Design one of the two side plates that form a driven leg link. Origin on the joint axis, heights up the link.

At the axis it holds a 25 x 37 x 7 mm bearing against the reducer, whose 36.96 mm spigot enters 1 mm. The reducer has four M5 threads at 26 mm radius, on the diagonals, and a 6 mm dowel 26 mm below. Two 8 mm stop pins stand at 26.5 mm radius, 18 and 82 degrees from the link's line; the other leg is mirrored, and one part must serve both.

A 40 mm motor passes through at 56.7 mm height and shifts 1 mm each way; a sensor's lead crosses the plate just above it. Moving bars pass 1 mm outside the plate, so screw heads under them must lie flush. Other screws, as offset/height: M3 38/62; M4 27/74 and 27/92; M4 in a slide guide 37/119 and 37/175; M6 in a cross-piece 22/175. A 5 mm cable pin sits at 33/36.

Bending reaches 90 N m. 80 a year.

Bearing, spigot and dowel must share one accurate set-up, so the plate is milled from 6061-T6. Its 8 mm thickness is the 7 mm bearing plus the 1 mm spigot. The bore is 0.01 mm under the bearing's 37 mm, for a press fit.

The lower end is round, 38 mm in radius, which leaves 7.5 mm outside the stop pins. Above, it widens to 84 mm for the guide screws and ends at 185 mm.

The motor's opening is 43 mm. With 1 mm of shift each way, 0.5 mm stays clear. A short slot above it passes the sensor's lead. Stop-pin holes are bored on both sides of the link's line, so one plate suits either leg.

Reducer, block and cross-piece screws are countersunk. The guide screws have threads in the plate.

A 48 x 54 mm window saves weight. The weakest section, through bore and stop pins, sees at most 90 N m / 4,690 mm³ = 19 MPa.

The model, in CadQuery:

```python
"""Outer cheek."""

import math
import cadquery as cq

BOTH = (1, -1)
CLEAR = {4: 4.5, 5: 5.5, 6: 6.6}  # ISO 273, medium
LEAD_IN = 0.4
SEAT_FIT = 0.01
PIN_FIT = 0.02
B6805 = (25, 37, 7, 28.8)
KNEE_RANGE = (0, 100)
CHEEK_T = 8
CHEEK_HALF = 42
CHEEK_TOP = 185
LEG_DRIVE = dict(bolt=5, bolt_r=26, bolts=range(45, 360, 90), cheek=38, top=CHEEK_TOP, motor=56.7, tie=(-33, 36), swing=KNEE_RANGE)
DOWEL_D = 6
STOP_PIN_D, STOP_PIN_R, STOP_PIN_SWING = 8, 26.5, 82  # two pins in the cheek run in a shut slot of the link bar, which ends so many degrees from the bar's middle
MOTOR_D = 40
BRIDGE_Z = 175
BRIDGE_SCREW_Y = 22
GUIDE_Z = 147
GUIDE_SCREWS = [(a * 37, GUIDE_Z + b * 28) for a in BOTH for b in BOTH]
ROD_Z = 83
DRIVER_Y = 34
BOARD_BLOCK_D = 14
BLOCK_SCREW_Y, BLOCK_SCREW_Z = DRIVER_Y - BOARD_BLOCK_D / 2, 9  # the board block behind, the clamp block in front
STUD_Y = 38
STUD_Z = 62


def seat(plate, points, d):
    """A bore with a lead-in."""
    return plate.pushPoints(points).cskHole(d, d + 2 * LEAD_IN, 90)


def countersunk(plate, points, d):
    """For ISO 10642 heads."""
    return plate.pushPoints(points).cskHole(CLEAR[d], 2.24 * d, 90)


def about(half, middle=0):
    return middle - half, middle + half


def polar(r, angles):
    """Points (y, z) at angles from z toward the front."""
    return [(-r * math.sin(math.radians(a)), r * math.cos(math.radians(a))) for a in angles]


def block_screws(*ways):
    return [(s * BLOCK_SCREW_Y, z) for s in ways for z in about(BLOCK_SCREW_Z, ROD_Z)]


def drum_screws(drive):
    return polar(drive["bolt_r"], drive["bolts"])


def stop_pins(drive):
    return polar(STOP_PIN_R, (drive["swing"][0] + STOP_PIN_SWING, drive["swing"][1] - STOP_PIN_SWING))


def cheek(drive):
    """Its inner face lies at x = 0. The bore takes the reducer's spigot, and the bearing up against that. Pin holes stand on both sides, for either leg."""
    r, top = drive["cheek"], drive["top"]
    window = cq.Sketch().rect(48, 54).vertices().fillet(10)
    plate = (
        cq.Workplane("YZ")
        .moveTo(r, 0)
        .lineTo(CHEEK_HALF, 44)
        .lineTo(CHEEK_HALF, top)
        .lineTo(-CHEEK_HALF, top)
        .lineTo(-CHEEK_HALF, 44)
        .lineTo(-r, 0)
        .threePointArc((0, -r), (r, 0))
        .close()
        .extrude(CHEEK_T)
        .copyWorkplane(cq.Workplane("YZ", origin=(CHEEK_T, 0, 0)))
        .placeSketch(window.moved(cq.Location(cq.Vector(0, 132, 0))))
        .cutThruAll()
    )
    plate = seat(plate, [(0, 0)], B6805[1] - SEAT_FIT)
    plate = seat(plate, [(0, -drive["bolt_r"])], DOWEL_D - PIN_FIT)
    plate = seat(plate, [(s * y, z) for y, z in stop_pins(drive) for s in BOTH], STOP_PIN_D - PIN_FIT)
    plate = countersunk(plate, drum_screws(drive), drive["bolt"])
    plate = countersunk(plate, [(y, BRIDGE_Z) for y in about(BRIDGE_SCREW_Y)], 6)
    plate = countersunk(plate, block_screws(*BOTH), 4)
    return (
        plate.pushPoints(GUIDE_SCREWS)
        .hole(4)
        .pushPoints([(y, STUD_Z) for y in about(STUD_Y)])
        .hole(3)
        .pushPoints([(y, drive["tie"][1]) for y in about(drive["tie"][0])])
        .hole(5.1)
    )


drive = LEG_DRIVE

result = (
    cheek(drive)
    .pushPoints([(0, drive["motor"])])
    .circle(MOTOR_D / 2 + 1.5)
    .cutThruAll()
    .pushPoints([(0, drive["motor"] + 22)])
    .slot2D(26, 14, 90)  # way for the sensor's lead
    .cutThruAll()
)
```
